Please design the cross member that carries two feet under the base of a 27 kg laboratory cabinet. It runs from side to side beneath a 1.5 mm steel deck. Take the datum as the middle of the member, on the deck's underside.

The feet sit 172 mm to each side of the datum, with their seats 35.5 mm below it. Each is a rubber foot with a flat top of 46 mm diameter and an M6 stud 12 mm long. The studs must screw in from below, as the deck closes the top.

The base's side walls are 397 mm apart inside and meet the deck in an inside radius of 1.5 mm. Its end wall is 25.5 mm from the line of the feet. All these walls reach down level with the seats. Tilted onto one corner, the cabinet puts its whole 265 N on one foot. The air is humid, up to 85%, with some fuel vapour. Two go into each cabinet, so 400 a year.

Two feet need a firm seat 35.5 mm below a thin deck. A channel of DC01 does this with two bends: its web is the seat, and the edges of its two walls bear on the deck, which closes it into a box. The inner wall's edge is welded there. The sheet is 1.5 mm, like the deck, so both heat alike in the weld. It is laser cut, folded and powder coated with the base. Powder does not reach into the closed box, nor up the 3.5 mm slot between the outer wall and the base's end wall, and bare steel would rust there in air of up to 85% humidity. So the channel's inside and its outer wall's outside get a weld-through zinc primer before the nuts are pressed in. The base's designer is asked for the same primer inside the base, up to 47.5 mm from each end wall, before the channels are welded in.

The channel is 44 mm wide. A foot's 46 mm top therefore bears right up to both bends, and much of the load enters the walls directly. If 265 N has to travel 26.5 mm out to the base's side wall, the two walls see 265 × 26.5/(2 × 1.5 × 35.5²/6) = 11 MPa.

The walls are 394 mm long. Each end stops 1.5 mm from the side wall, just where the deck's bend radius begins, so the channel lies flat. Two 8.7 mm holes take pressed-in M6 nuts, since 1.5 mm of sheet holds too little thread for the studs.

The outer wall cannot be welded to the deck: it stands 3.5 mm from the base's end wall, in a slot 35.5 mm deep where no torch reaches. So each end of the web is welded to the side wall's lower edge instead. A gap of 1.5 mm, as wide as the sheet is thick, would burn open under the torch. The web therefore runs on past the channel's own walls in a tongue 1 mm long, which leaves 0.5 mm to weld across and makes the web 396 mm long. The tongue is 36 mm wide, and so stays 1 mm clear of both bends. Its seam is dressed flush to clear the foot. At 1.5 mm thick, one such seam carries the 265 N with 265/(36 × 1.5) = 5 MPa.

CAD program (CadQuery, mm):

```python
"""Base channel. Stiffener that carries two feet; z = 0 is their seat, 35.5 below the deck's underside"""

import cadquery as cq

BASE_SHEET = 1.5
BASE_W = 400
BASE_H = 37
FOOT_Y = 172
CHANNEL_W = 44
TONGUE_W, TONGUE_GAP = 36, 0.5  # the web's ends, welded to the base's side walls
CLINCH = {3: (4.2, 6.3, 1.5), 4: (5.4, 7.9, 2), 5: (6.4, 8.7, 2), 6: (8.7, 11, 4)}  # hole, body, height
CLINCH_HOLE = {d: sizes[0] for d, sizes in CLINCH.items()}

t, h = BASE_SHEET, BASE_H - BASE_SHEET
length = BASE_W - 4 * t

# Runs on past the walls in a tongue at each end
web = (
    cq.Workplane("XY")
    .box(TONGUE_W, BASE_W - 2 * (t + TONGUE_GAP), t, centered=(True, True, False))
)

inside = (
    cq.Workplane("XY", origin=(0, 0, t))
    .box(CHANNEL_W - 2 * t, length, h, centered=(True, True, False))
    .edges("|Y and <Z")
    .fillet(t)
)

# Weld-through zinc primer inside, and outside on the outer wall, before it is welded in
channel = (
    cq.Workplane("XY")
    .box(CHANNEL_W, length, h, centered=(True, True, False))
    .edges("|Y and <Z")
    .fillet(2 * t)
    .cut(inside)
    .union(web)
    .faces("<Z")
    .workplane(origin=(0, 0, 0))
    .pushPoints([(0, -FOOT_Y), (0, FOOT_Y)])
    .hole(CLINCH_HOLE[6])
)

result = channel
```
